When the user locks the tilt of an outdoor stage light, a steel hanger arm is squeezed against the cast aluminium head, and this piece lies between them to give steady friction and keep the two coatings apart. The space is 3 mm thick. Taking the tilt axis as datum, a 12 mm bush passes through there and an 8 mm locking stud passes 23.5 mm away; the pad turns with both. The arm stays still, and the stud travels in a curved slot in it, 9 mm wide. The flat seat on the head is at least 34 mm wide and ends 35 mm from the axis on the stud's side. The stud pulls with about 1,250 N. Each light needs two, 8,000 a year.

The piece is a flat 3 mm plate, so it is laser-cut from sheet. Phenolic laminate doesn't corrode, and it carries the pressure easily: even if all 1,250 N passed through the 65 mm2 of arm that lie under a 16 mm washer on both sides of the slot, that is 19 MPa.

The outline is a rounded slot 26 mm wide and 47.5 mm long, which ends 34.5 mm from the axis, just inside the seat. It surrounds both the bush and the stud, so the two together keep the pad from turning on its own and no glue or screw is needed.

The holes are 12.6 and 9 mm, loose enough to drop over bush and stud. At least 6.5 mm of laminate remains round each.

The part in CadQuery (millimetres):

```python
"""Friction pad."""

import cadquery as cq

PAD_X = 125
YOKE_X = 128
LOCK_R = 23.5
BUSH_D = 12

result = (
    cq.Workplane("XY")
    .center(LOCK_R / 2 - 1, 0)
    .slot2D(LOCK_R - 2 + 26, 26)
    .extrude(YOKE_X - PAD_X)
    .cut(cq.Workplane("XY").circle(BUSH_D / 2 + 0.3).extrude(YOKE_X - PAD_X))
    .cut(cq.Workplane("XY").center(LOCK_R, 0).circle(4.5).extrude(YOKE_X - PAD_X))
)
```
